One piece has to hold a screen, a circuit board and a light guide as a module inside a planter. Datum: centre of the screen's front face; u right, v up the screen, w outward.

The screen is 52 x 36 x 2.5, on 0.5 foam tape. Its flat cable, 6.5 wide, passes back at u 24, v −3.5. The board's front face is at w −5; it spans u ±27.5 and v −28 to 8, with 2 mm screws at (±13, −24) and 2.0 holes at (±24.5, 5). A 2.4 mm square light guide runs along w at v −20.6, from w 1 to −3.9, where it faces a light sensor on the board's front face, and must see no backlight. From w 1 its nose runs on outward to about w 6.

The module mounts on posts at u ±30.3 whose axes tilt 18° from w, dropping outward: screw faces at v 0.1, w −5.2, and shoulders with 2 mm pins at v 6.4, w −5.3. It carries only its own few tens of grams. 60,000 a year; no slides.

All the parts lie in layers along w, so a plate between screen and board can hold both and be moulded in a plain two-plate tool. It is black ABS, which blocks stray light, and 1.4 mm thick.

In front a pocket with 1.6 mm walls takes the screen with 0.15 mm of play a side. It is open at the top and has a bevelled lead-in. Below it a walled tunnel holds the light guide and screens it from the backlight up to w 1. The nose beyond is bare to the screen's light, so here the part misses its need. A longer tunnel would hang over the screen's edge and bar its way in; instead, the backlight must be switched off while the sensor is read. Compare the sensor's readings with the screen in use and dark before the tool is cut. A slot of 9 x 1.6 mm lets the flat cable through.

Behind, two 1.8 mm pegs locate the board and two bosses take its screws, with 0.6 mm of standoff. The side ears have seats cut square to the tilted posts, so the screw heads bear flat. Their holes are slots along v, so the tool can still open along w.

The part in CadQuery (millimetres):

```python
"""Carrier, built with x, y, z along the brief's u, v, w from the same datum.

SCREEN_Y, SCREEN_Z, POST_SCREW_Z, POST_PIN_Z and FACE are in the planter's own frame: x right, y to the back, z up.
"""

import math
import cadquery as cq

DRAFT = 1
POST_X, POST_SCREW_Z, POST_PIN_Z, POST_PIN_D = 30.3, 63, 69, 2
PILOT = 1.6
CLEAR = 2.3
BOSS_D = 4.4
SCREEN_W = 52
SCREEN_H = 36
SCREEN_T = 2.5
SCREEN_Y, SCREEN_Z, SCREEN_LEAN = -36, 64.5, 18  # the datum's place in the planter's frame, and the screen's lean in degrees
GASKET_T = 0.5
PLATE_T = 1.4
PLATE_TOP = 12.5
PLATE_BOTTOM = -28
POCKET_PLAY, POCKET_WALL, POCKET_TOP, EAR_U, EAR_V = 0.15, 1.6, 8, 33.2, (-4, 9.8)
TUNNEL_V, TUNNEL_W, TUNNEL_WALL, TAIL_U, TAIL_V, TAIL_SLOT = -20.6, 1, 1.1, 24, -3.5, (1.6, 9)
LIGHT_GUIDE = 2.4
LIGHT_PLAY = 0.1
PLATE_FRONT = -SCREEN_T - GASKET_T
PLATE_BACK = PLATE_FRONT - PLATE_T
FACE = cq.Plane((0, SCREEN_Y, SCREEN_Z), (1, 0, 0), (0, -math.cos(math.radians(SCREEN_LEAN)), math.sin(math.radians(SCREEN_LEAN))))
MAIN_W = 55
MAIN_T = 1.2
STANDOFF = 0.6
MAIN_SCREWS, MAIN_PEGS, PEG_D = [(-13, -24), (13, -24)], [(-24.5, 5), (24.5, 5)], 1.8


def tan(degrees):
    return math.tan(math.radians(degrees))


def ear_faces(z):
    """Front and back of the carrier's ear, along the planter's y, at the planter's height z."""
    y_of = lambda w, height: SCREEN_Y + (height - SCREEN_Z) * tan(SCREEN_LEAN) - w / math.cos(math.radians(SCREEN_LEAN))
    return round(y_of(PLATE_FRONT, z - 2.8), 1), round(y_of(PLATE_BACK, z + 2.8), 1)


def level(w):
    """Workplane square to z at the height w."""
    return cq.Workplane("XY", origin=(0, 0, w))


pocket_u, pocket_v = SCREEN_W / 2 + POCKET_PLAY, -SCREEN_H / 2 - POCKET_PLAY
plate = (
    level(PLATE_BACK)
    .center(0, PLATE_BOTTOM)
    .rect(2 * (pocket_u + POCKET_WALL), PLATE_TOP - PLATE_BOTTOM, centered=(True, False))
    .extrude(PLATE_T)
    .edges("|Z")
    .fillet(1.5)
)
ears = (
    level(PLATE_BACK)
    .center(0, EAR_V[0])
    .rect(2 * EAR_U, EAR_V[1] - EAR_V[0], centered=(True, False))
    .extrude(PLATE_T)
    .edges("|Z")
    .fillet(1.5)
)
carrier = plate.union(ears)

# Pocket for the screen, open at the top
pocket = (
    level(PLATE_FRONT)
    .center(0, pocket_v - POCKET_WALL)
    .rect(2 * (pocket_u + POCKET_WALL), POCKET_TOP - pocket_v + POCKET_WALL, centered=(True, False))
    .extrude(SCREEN_T)
)
screen = level(PLATE_FRONT).center(0, pocket_v).rect(2 * pocket_u, SCREEN_H, centered=(True, False)).extrude(SCREEN_T)
carrier = carrier.union(pocket.cut(screen))
lead_in = (
    level(PLATE_FRONT + SCREEN_T)
    .center(0, pocket_v - 0.4)
    .rect(2 * pocket_u + 0.8, SCREEN_H, centered=(True, False))
    .extrude(-1, taper=30)
)
carrier = carrier.cut(lead_in)

# Tunnel that holds the light guide and keeps the backlight off it up to w 1, and bosses for the main board
tunnel = LIGHT_GUIDE + 2 * LIGHT_PLAY
carrier = (
    carrier.union(
        level(PLATE_FRONT)
        .center(0, TUNNEL_V)
        .rect(tunnel + 2 * TUNNEL_WALL, tunnel + 2 * TUNNEL_WALL)
        .extrude(TUNNEL_W - PLATE_FRONT, taper=DRAFT)
    )
    .union(level(PLATE_FRONT).pushPoints(MAIN_SCREWS).circle(BOSS_D / 2).extrude(TUNNEL_W - PLATE_FRONT, taper=DRAFT))
    .union(level(PLATE_BACK).pushPoints(MAIN_SCREWS + MAIN_PEGS).circle(BOSS_D / 2).extrude(-STANDOFF))
    .union(level(PLATE_BACK - STANDOFF).pushPoints(MAIN_PEGS).circle(PEG_D / 2).extrude(-MAIN_T - 0.6, taper=2))
)

# Seats on the ears, square to the tilted posts
for z, d in ((POST_SCREW_Z, CLEAR), (POST_PIN_Z, POST_PIN_D + 0.3)):
    faces = [FACE.toLocalCoords(cq.Vector(0, y, z)) for y in ear_faces(z)]
    v = (faces[0].y + faces[1].y) / 2
    slope = tan(SCREEN_LEAN)
    seat = [
        (v + end, face.z + (v + end - face.y) * slope)
        for face, end in ((faces[1], -2.4), (faces[1], 2.4), (faces[0], 2.4), (faces[0], -2.4))
    ]
    for side in (-1, 1):
        carrier = carrier.union(
            cq.Workplane("YZ", origin=(side * (MAIN_W / 2 + 0.2), 0, 0))
            .polyline(seat)
            .close()
            .extrude(side * (EAR_U - MAIN_W / 2 - 0.6))
        )
    carrier = carrier.cut(
        level(PLATE_FRONT)
        .pushPoints([(-POST_X, v), (POST_X, v)])
        .slot2D(faces[1].y - faces[0].y + 0.1 + d, d, 90)
        .extrude(5, both=True)
    )

depth = TUNNEL_W - PLATE_BACK + STANDOFF
carrier = (
    carrier.cut(level(TUNNEL_W).pushPoints(MAIN_SCREWS).circle(PILOT / 2 + 0.05).extrude(-depth, taper=DRAFT))
    .cut(level(TUNNEL_W).center(0, TUNNEL_V).rect(tunnel + LIGHT_PLAY, tunnel + LIGHT_PLAY).extrude(-depth, taper=DRAFT))
    .cut(level(PLATE_FRONT).center(TAIL_U, TAIL_V).slot2D(TAIL_SLOT[1], TAIL_SLOT[0], 90).extrude(-PLATE_T))
)

# Room for the light sensor on the board's near side
carrier = carrier.cut(level(PLATE_BACK).center(0, TUNNEL_V).rect(3.2, 3.2).extrude(0.5).edges("|Z").fillet(0.5))

result = carrier
```
